An engraved strip, 14 mm wide, 62 mm high and 1 mm thick, shows the height of a roller carrier and has to face the operator while it rides 46 mm up and down with the carrier. The carrier is a 16 mm plate seen edge-on, with two 4.5 mm holes through it, 40 mm apart in height and 5 mm from its front end; its flat seat ends 24 mm above the middle of the holes. Beside the seat, a fixed ear stops 12 mm short of the carrier's front end, a pointer's leg lies in the plane 16 mm from the seat, and the pointer's tip crosses 3 mm ahead of that end. Only knocks and oily rags load the piece, and 200 are needed a year.

The strip needs a flat face turned to the operator, next to the carrier and clear of the fixed ear. A plain bar of 15 × 10 mm gives it: the 15 mm side leaves 1 mm to the pointer's leg and 0.5 mm beside each edge of the strip. A 16 mm side would leave no gap to the leg, which stands still while the block slides past: the two would rub, and bind if the ear is milled a little thin. The 10 mm side leaves 2 mm to the ear, so that the two stay apart as the carrier slides.

Its front stands level with the carrier's end. With the 1 mm strip on it, 2 mm remain to the pointer's tip. The length of 64 mm holds the strip with 1 mm to spare above and below.

Two M4 threads, 20 mm above and below the middle, both lie on the carrier's seat, and each has 3 mm of steel on either side. The piece is the same from either end, so it fits both supports. Bright flat bar comes in 15 × 10 mm, which leaves only sawing and tapping.

The model, in FreeCAD:

```python
"""Scale block."""

import FreeCAD as App
import Part
from FreeCAD import Vector

SIDES = (-1, 1)
EAR_T = 16
SCALE_BLOCK = (EAR_T - 1, 10, 64)  # slides 1 clear of the pointer's leg
SCALE_SCREWS = 40
X = Vector(1, 0, 0)


def holes(shape, places, along, d, depth):
    return shape.cut([Part.makeCylinder(d / 2, depth, p, along) for p in places])


def make_scale_block():
    length, width, height = SCALE_BLOCK
    holder = Part.makeBox(length, width, height, Vector(-length / 2, -width / 2, -height / 2))
    return holes(holder, [Vector(EAR_T / 2, 0, s * SCALE_SCREWS / 2) for s in SIDES], -X, 4, EAR_T)


result = make_scale_block()
Part.show(result)
```
